On the right rear leg of a spraying drone (right as seen from ahead), one fitting joins leg and crossbar and carries a folding spray lance. The datum is where the two axes cross. The leg, a 34 mm tube, runs through; going up it leans 13° inboard and 34° forward, with an M5 cross bolt 40 mm up. The crossbar, 30 mm outside, ends 27.5 mm inboard and has an M5 cross bolt at 50 mm; a separate cap covers half of it. Both bolts run fore and aft, front end 34° low. The lance turns on an upright M8 bolt 75 mm outboard, against a level face 17 mm above the datum. From that bolt, 8 mm stop pins stand 13.7 mm outboard and 28.5 mm aft, and 11 mm inboard and 29.7 mm forward. The crossbar brings up to 960 N down in a hard landing, the lance 7 N m. Yearly need: 30,000.

Three directions meet within 100 mm, and the leg is square to neither of the others. Casting handles that without joints, and the stop pins need a firm press fit, so I choose A380, die-cast and then drilled and reamed.

The sleeve round the leg is 110 mm long, which resists the crossbar's tipping. Its bore is 34.1 mm in the middle and opens to 35.2 mm at both ends, so cores draw out either way.

The crossbar lies in an open half-round trough with a 3.5 mm wall. The cap closes it, and the cross bolt squeezes both round the bar. A gusset and ribs tie trough to sleeve.

The lance's arm is a level plate, 9 mm thick over the pivot. It is 82 mm wide there so that both pins, about 32 mm from the bolt, have metal round them. The outer end narrows, since nothing bears on it. Paint keeps the chemicals off.

The model, in build123d:

```python
"""Right rear tee. Carries the arm under which a lance turns.

From the datum x runs outboard, y up but leaning 34° forward, and z forward but 34° down.
"""

import math
from collections import namedtuple
from build123d import *

Bore = namedtuple("Bore", "at along d depth kind", defaults=["drill"])
UP, DOWN = (0, 0, 1), (0, 0, -1)
SIDES = (1, -1)
DRAFT = 1
PITCH = {2.5: 0.45, 3: 0.5, 4: 0.7, 5: 0.8, 6: 1, 8: 1.25, 12: 0.75, 24: 1.5}
TAP_DRILL = {2.5: 2.05, 3: 2.5, 4: 3.3, 5: 4.2, 6: 5, 8: 6.8, 24: 22.5}
PILOT = {2.9: 2.3, 3.5: 2.8, 4.2: 3.3}


def sin(degrees):
    return math.sin(math.radians(degrees))


def cos(degrees):
    return math.cos(math.radians(degrees))


def tan(degrees):
    return math.tan(math.radians(degrees))


def point(place, *xyz):
    """A point of a placed frame, in the frame round it."""
    return tuple((place * Pos(*xyz)).position)


def way(place, *xyz):
    """A direction of a placed frame, in the frame round it."""
    return tuple((place * Pos(*xyz)).position - place.position)


def frame(origin, z, x=None):
    return Plane(origin, x_dir=x, z_dir=z).location


def rect(w, h, r=0, x=0, y=0):
    return [(x + i * w / 2, y + j * h / 2, r) for i, j in ((1, -1), (1, 1), (-1, 1), (-1, -1))]


def span(x0, x1, y0, y1, r=0):
    return rect(abs(x1 - x0), abs(y1 - y0), r, (x0 + x1) / 2, (y0 + y1) / 2)


def both_y(half):
    """An outline from its half on one side of the x axis."""
    return half + [(p[0], -p[1], *p[2:]) for p in half[::-1] if p[1]]


def inset(corners, by):
    """The outline of corners (x, y, radius), moved inward."""
    spots = [Vector(*c[:2]) for c in corners]
    hand = math.copysign(1, sum(a.cross(b).Z for a, b in zip(spots, spots[1:] + spots[:1])))
    moved = []
    for k, c in enumerate(corners):
        come, go = (spots[k] - spots[k - 1]).normalized(), (spots[(k + 1) % len(spots)] - spots[k]).normalized()
        spot = spots[k] + Vector(0, 0, hand).cross(come + go) * (by / (1 + come.dot(go)))
        radius = c[2] if len(c) > 2 else 0
        moved.append((spot.X, spot.Y, radius and max(radius - by * math.copysign(1, hand * come.cross(go).Z), 0.3)))
    return moved


def spots(places):
    return [Pos(*p) for p in places]


HERE = Location()
ALONG_X = Plane.YZ.location  # sketch in y, z; depth along x
ALONG_Y = Plane.ZX.location  # sketch in z, x; depth along y
FACING = Plane.XZ.location  # sketch in x, z; depth along -y
TRACK = 720
SPLAY = 13
LEG_D = 34
LEG_R = 70
SHOE_T = 3
LEGS = [frame((side * TRACK / 2, 0, LEG_D / 2 + SHOE_T), (cos(SPLAY), 0, side * sin(SPLAY)), (0, 1, 0)) for side in SIDES]
FOOT_Y_FRONT, FOOT_Y_REAR, FRONT_RAKE, REAR_RAKE = -305, 310, 16, 33
FITTING_D = 42
BAR_D = 30
BAR_HEIGHTS = (395, 321)
BAR_INSET, TEE_REACH, TEE_BOLT = 28, 66, 40


def along_leg(rear, height):
    """The place on a leg's centre line at that height in its plane, with y up the tube."""
    foot, rake = (FOOT_Y_REAR, -REAR_RAKE) if rear else (FOOT_Y_FRONT, FRONT_RAKE)
    return Pos(foot - math.copysign(LEG_R, rake) / cos(rake) + (height - LEG_R) * tan(rake), height) * Rot(0, 0, -rake)


def up_slope(z):
    return (z - LEG_D / 2 - SHOE_T) / cos(SPLAY)


def tee_place(leg, side, rear):
    """x runs out along the crossbar, and the leg lies in the xy plane."""
    place = leg * along_leg(rear, up_slope(BAR_HEIGHTS[rear]))
    return frame(place.position, Vector(side, 0, 0).cross(Vector(way(place, 0, 1, 0))), (side, 0, 0))


TEES = [[tee_place(leg, side, rear) for leg, side in zip(LEGS, SIDES)] for rear in (0, 1)]
TEE_LEANS = [Rot(0, 0, math.degrees(math.asin(sin(SPLAY) * cos(rake)))) for rake in (FRONT_RAKE, REAR_RAKE)]
BAR_BOLT, SEAT_H = 50, 1.1


def cross_bores(tube, bolts, d, hole=5.3):
    return [Bore(point(tube.inverse() * bolt, 0, 0, d / 2), way(tube.inverse() * bolt, *DOWN), hole, d + 1) for bolt in bolts]


TEE_BORES = [[*cross_bores(HERE, [lean * Pos(0, TEE_BOLT)], FITTING_D + 2 * SEAT_H), Bore((-BAR_BOLT, 0, -BAR_D / 2 - 4), UP, 5.3, BAR_D + 9)]
             for lean in TEE_LEANS]
LANCE_OUT = 75
LANCE_SWEEP = 29.5
LANCE_FACE = 17
LANCE_RANGE = 105
ARM_MIDDLE = LANCE_FACE + 4.5
LANCE_PIVOTS = [Pos(tee.position + Vector(side * LANCE_OUT, 0, 0)) for tee, side in zip(TEES[1], SIDES)]
LANCES = [pivot * Rot(0, 0, 90 - side * (90 - LANCE_SWEEP)) for pivot, side in zip(LANCE_PIVOTS, SIDES)]
LANCE_STOP_D, LANCE_STOP_X, LANCE_STOP_Y = 8, 26, 18.08
LANCE_STOPS = [lance * Rot(0, 0, -side * turn) * Pos(LANCE_STOP_X, side * j * LANCE_STOP_Y) for lance, side in zip(LANCES, SIDES)
               for j, turn in zip(SIDES, (0, LANCE_RANGE))]


def outline(corners, z=0):
    """A closed sketch through corners (x, y) or (x, y, radius)."""
    spots, bends = [Vector(c[0], c[1], z) for c in corners], []
    for k, c in enumerate(corners):
        back, ahead = (spots[k - 1] - spots[k]).normalized(), (spots[(k + 1) % len(spots)] - spots[k]).normalized()
        radius, half = c[2] if len(c) > 2 else 0, back.get_angle(ahead) / 2
        crown = [spots[k] + (back + ahead).normalized() * (radius / sin(half) - radius)] if radius else []
        bends.append([spots[k] + back * (radius / tan(half)), *crown, spots[k] + ahead * (radius / tan(half))])
    edges = []
    for bend, following in zip(bends, bends[1:] + bends[:1]):
        if len(bend) == 3:
            edges.append(Edge.make_three_point_arc(*bend))
        if (following[0] - bend[-1]).length > 1e-6:
            edges.append(Edge.make_line(bend[-1], following[0]))
    return Wire(edges)


def prism(corners, z0, z1, draft=0):
    if not draft:
        return Solid.extrude(Face(outline(corners, z0)), (0, 0, z1 - z0))
    return Solid.make_loft([outline(corners, z0), outline(inset(corners, abs(z1 - z0) * tan(draft)), z1)], ruled=True)


def cone(d, z0, z1, draft=0):
    base, high = Plane((0, 0, z0), x_dir=(1, 0, 0), z_dir=(0, 0, z1 - z0)), abs(z1 - z0)
    return Solid.make_cone(d / 2, d / 2 - high * tan(draft), high, base) if draft else Solid.make_cylinder(d / 2, high, base)


def feature(solid, at=HERE, mode=Mode.ADD):
    """Adds a solid to the piece being built, at one place or a pattern of them."""
    add([place * solid for place in (at if isinstance(at, list) else [at])], mode=mode)


def pad(corners, z0, z1, draft=DRAFT, at=HERE):
    """Extrudes a sketch from z0 to z1; it narrows toward z1 by the draft."""
    feature(prism(corners, z0, z1, draft), at)


def pocket(corners, z0, z1, draft=DRAFT, at=HERE):
    feature(prism(corners, z0, z1, draft), at, Mode.SUBTRACT)


def boss(d, z0, z1, draft=DRAFT, at=HERE):
    feature(cone(d, z0, z1, draft), at)


def recess(d, z0, z1, draft=DRAFT, at=HERE):
    feature(cone(d, z0, z1, draft), at, Mode.SUBTRACT)


def turned(profile, at=HERE, mode=Mode.ADD):
    """Revolves a profile of (radius, z) about z."""
    feature(Solid.revolve(FACING * Face(outline(profile)), 360, Axis.Z), at, mode)


def lofted(sections, at=HERE, mode=Mode.ADD):
    """A faceted body through sections of (corners, z)."""
    feature(Solid.make_loft([outline(*section) for section in sections], ruled=True), at, mode)


def drilled(bores):
    """Cuts holes, each with its drill's point; a tapped one is drilled three pitches deeper."""
    tools = []
    for b in bores:
        core = (TAP_DRILL[b.d] if b.kind == "tap" else PILOT[b.d] if b.kind == "form" else b.d) / 2
        deep = b.depth + (3 * PITCH[b.d] if b.kind == "tap" else 0)
        mouth = [(b.d / 2, -1), (b.d / 2, b.depth), (core, b.depth)] if b.kind == "tap" else [(core, -1)]
        section = Face(outline([(0, -1), *mouth, (core, deep), (0, deep + core / tan(59))]))
        tools.append(frame(b.at, b.along) * Solid.revolve(FACING * section, 360, Axis.Z))
    add(tools, mode=Mode.SUBTRACT)


def bolt_seat(d, at, high=0.5):
    """Flats for a cross bolt and its nut."""
    for side in SIDES:
        boss(13, side * (d / 2 - 3.5), side * (d / 2 + high), 5, at)


def tee_body(lean):
    """The trough for the crossbar, and its gusset."""
    r = BAR_D / 2
    turned([(r - 1, -TEE_REACH - 0.3), (r + 3.5, -TEE_REACH), (r + 3.5, 0.7 - BAR_INSET), (r - 1, 1 - BAR_INSET)], ALONG_X)
    bolt_seat(BAR_D + 7, Pos(-BAR_BOLT, 0))
    pocket(span(-80, 0, -20, 20), 0, 30, 0)
    pad([(2 - TEE_REACH, 20), point(lean, -10, 46)[:2], point(lean, -10, -52)[:2], (2 - TEE_REACH, -20)], 0, -3, 3)
    pad(span(4 - TEE_REACH, 0, -1.9, 1.9), -2, -9, 2, spots([(0, j * (r + 2.2)) for j in SIDES]))
    recess(BAR_D, -80, 1.5 - BAR_INSET, 0, ALONG_X)


def tee_bores(lean):
    bolt_seat(FITTING_D, lean * Pos(0, TEE_BOLT), SEAT_H)
    turned([(0, -55), (LEG_D / 2 + 0.6, -55), (LEG_D / 2 + 0.05, 0), (LEG_D / 2 + 0.6, 55), (0, 55)], lean * ALONG_Y, Mode.SUBTRACT)


def lance_seat(n):
    """The lance's pivot in the rear tee's frame: level, with x outward."""
    return TEES[1][n].inverse() * LANCE_PIVOTS[n] * Rot(0, 0, 180 * n)


def lance_bores(n):
    """For the pivot bolt and the two stop pins."""
    stops = [TEES[1][n].inverse() * stop for stop in LANCE_STOPS[2 * n:2 * n + 2]]
    return [Bore(point(seat, 0, 0, LANCE_FACE + 9), way(seat, *DOWN), d, 11, kind)
            for seat, d, kind in ((lance_seat(n), 8.2, "drill"), *[(stop, LANCE_STOP_D, "ream") for stop in stops])]


n = 0
cast = False

level = lance_seat(1) * Pos(0, 0, ARM_MIDDLE)
stations = ((-LANCE_OUT - 4, ARM_MIDDLE * tan(REAR_RAKE), 16, 5), (-20, 0, 41, 4.5), (19, 0, 41, 4.5), (36, 0, 24, 4.5))  # place, shift, half width, half thickness
with BuildPart() as tee:
    tee_body(TEE_LEANS[1])
    for end, draft, keep in ((55, 1, Keep.TOP), (-55, 0.6, Keep.BOTTOM)):
        add((TEE_LEANS[1] * ALONG_Y * cone(FITTING_D, end, -end, -draft)).split(Plane(level), keep))
    lofted([([(y + u, v) for u, v in both_y([(w, 0), (w - 4, t), (4 - w, t), (-w, 0)])], x) for x, y, w, t in stations], level * ALONG_X)
    pocket(span(LANCE_OUT + 29, 150, -60, 60), -60, 60, 0, TEE_LEANS[1])
    tee_bores(TEE_LEANS[1])
    if n == 0:
        mirror(about=Plane.XY, mode=Mode.REPLACE)
    if not cast:
        drilled(TEE_BORES[1] + lance_bores(n))

result = tee.part
```
